Three conveyor chains run side by side along a hopper floor, and this shaft carries their sprockets at the slack end. Datum: the shaft's middle; positions along its axis.

- Sprockets: teeth at -500, 0 and +500; bore 2 inch (50.8 mm); hubs reach from 6 mm before the teeth to 52 mm past them, all toward +. Each has a keyway for a 12.7 mm square key, cut in line with a tooth on all three.
- The three must stay in step, since scrapers are bolted across the chains.
- Bearings: 2 inch inserts centred at ±631, their outer ends at ±664, locked by set screws.
- Load: the chains' set tension, 2 kN at each sprocket, all one way.
- Speed: 5.5 rpm. Damp, acid feed dust.
- 60 a year.

Sprockets and bearings share one bore, so the shaft can stay at a single diameter. I use 50.8 mm C45 bar, sawn to 1336 mm, and only the keyseats are milled. The ends stand 4 mm past the bearing inserts, with a 0.5 mm chamfer to lead the sprockets on.

The bending is greatest in the middle. There 2 kN over a 1262 mm span gives 631 N m, and the outer sprockets add 2 kN × 131 mm = 262. Together that is 69 MPa in the round bar, which plain C45 bears easily even with a keyseat there.

The three keyseats are 57 mm long, lie wholly under the hubs and are all cut in one line. That keeps the sprockets in step and lets the miller do them in one clamping. They are 7.15 mm deep with round ends, so the keys cannot creep along the shaft.

CAD program (build123d, mm):

```python
"""Idler shaft."""

from math import radians, sin, tan
from build123d import *

SHEET = 2.66
PLATE = 6.35
CLEAR = {3: 3.4, 4: 4.5, 5: 5.5, 6: 6.6, 8: 9, 10: 11, 12: 13.5, 14: 15.5, 16: 17.5}
HOPPER_Y = 870
GROOVE_DEPTH = 45
INSIDE_Y = HOPPER_Y - SHEET
GROOVE_Y = HOPPER_Y - GROOVE_DEPTH
TROUGH_Y = 600
TROUGH_OUT = TROUGH_Y + SHEET
CHAIN_Y = 500
SHAFT_D = 50.8
SHAFT_Y = 668
DRIVE_CHAIN_Y = 680
BEARING_Y = TROUGH_OUT + PLATE
GEARBOX_Y, GEARBOX_W, JACKSHAFT_D, BEATER_CHAIN_Y = INSIDE_Y - PLATE, 140, 41.275, 900
BEATER_SHAFT = 38.1
BEATER_PIN = 10
SMALL_SHAFT = 25.4
BEATER_PIN_Y = 796
CUT = Mode.SUBTRACT


def across(axis, level):
    return {"X": Plane.YZ, "Y": Plane.ZX, "Z": Plane.XY}[axis].offset(level)


def spot(axis, point):
    return Vector(point[1], point[0]) if axis == "Y" else Vector(point[0], point[1])


def outline(axis, level, corners):
    """A closed outline; a corner's third number is its radius."""
    points, ends = [spot(axis, c) for c in corners], []
    with BuildSketch(across(axis, level)) as sketch:
        with BuildLine():
            for k, (here, corner) in enumerate(zip(points, corners)):
                radius = corner[2] if len(corner) > 2 else 0
                a, b = (points[k - 1] - here).normalized(), (points[(k + 1) % len(points)] - here).normalized()
                half = radians(a.get_angle(b)) / 2
                ends.append((here + a * radius / tan(half), here + b * radius / tan(half)))
                if radius:
                    ThreePointArc(ends[-1][0], here + (a + b).normalized() * (radius / sin(half) - radius), ends[-1][1])
            for (_, start), (end, _) in zip(ends, ends[1:] + ends[:1]):
                if (end - start).length > 1e-6:
                    Line(start, end)
        make_face()
    return sketch.sketch


def rectangle(u0, u1, v0, v1, radius=0):
    return [(u0, v0, radius), (u1, v0, radius), (u1, v1, radius), (u0, v1, radius)]


def boss(axis, d, start, end, points=((0, 0),), mode=Mode.ADD):
    with BuildSketch(across(axis, start)) as sketch:
        with Locations(*(spot(axis, p) for p in points)):
            Circle(d / 2)
    extrude(sketch.sketch, end - start, mode=mode)


def holes(axis, d, points=((0, 0),), start=-4000, end=4000):
    boss(axis, d, start, end, points, CUT)


def window(axis, corners, start=-4000, end=4000):
    extrude(outline(axis, start, corners), end - start, mode=CUT)


CHAINS = (-CHAIN_Y, 0, CHAIN_Y)
KEY_SIZES = {SHAFT_D: (12.7, 12.7, 7.15), JACKSHAFT_D: (9.525, 9.525, 5.3), BEATER_SHAFT: (9.525, 9.525, 5.35), SMALL_SHAFT: (6.35, 6.35, 3.6)}
KEY_LENGTH = {"Large key": 57, "Wheel key": 127, "Middle key": 57, "Worm key": 102, "Beater key": 38, "Small key": 38}
FLOOR_KEYS = [("Large key", y + 23) for y in CHAINS]
SHAFTS = {"Idler shaft": (SHAFT_D, -SHAFT_Y, SHAFT_Y, FLOOR_KEYS, []),
          "Drive shaft": (SHAFT_D, -SHAFT_Y, DRIVE_CHAIN_Y + 119, FLOOR_KEYS + [("Wheel key", DRIVE_CHAIN_Y + 50)], []),
          "Jackshaft": (JACKSHAFT_D, BEARING_Y + 3, BEATER_CHAIN_Y + 20, [("Middle key", DRIVE_CHAIN_Y + 10), ("Worm key", GEARBOX_Y - GEARBOX_W / 2), ("Middle key", BEATER_CHAIN_Y - 13)], []),
          "Beater shaft": (BEATER_SHAFT, -GROOVE_Y - 53, BEATER_CHAIN_Y + 20, [("Beater key", BEATER_CHAIN_Y - 3)], [-BEATER_PIN_Y, BEATER_PIN_Y]),
          "Belt drive shaft": (SMALL_SHAFT, -372, 472, [("Small key", 420)], []), "Belt idler shaft": (SMALL_SHAFT, -372, 372, [], [])}
LEAD_IN = 0.5
name = "Idler shaft"

d, start, end, keys, pins = SHAFTS[name]
width, _, depth = KEY_SIZES[d]
with BuildPart() as shaft:
    boss("Z", d, start, end)
    chamfer(shaft.edges().filter_by(GeomType.CIRCLE), LEAD_IN)
    for key, z in keys:
        window("X", rectangle(-width / 2, width / 2, z - KEY_LENGTH[key] / 2, z + KEY_LENGTH[key] / 2, width / 2), d / 2 - depth, d)
    if pins:
        holes("X", CLEAR[BEATER_PIN], [(0, z) for z in pins])

result = shaft.part
```
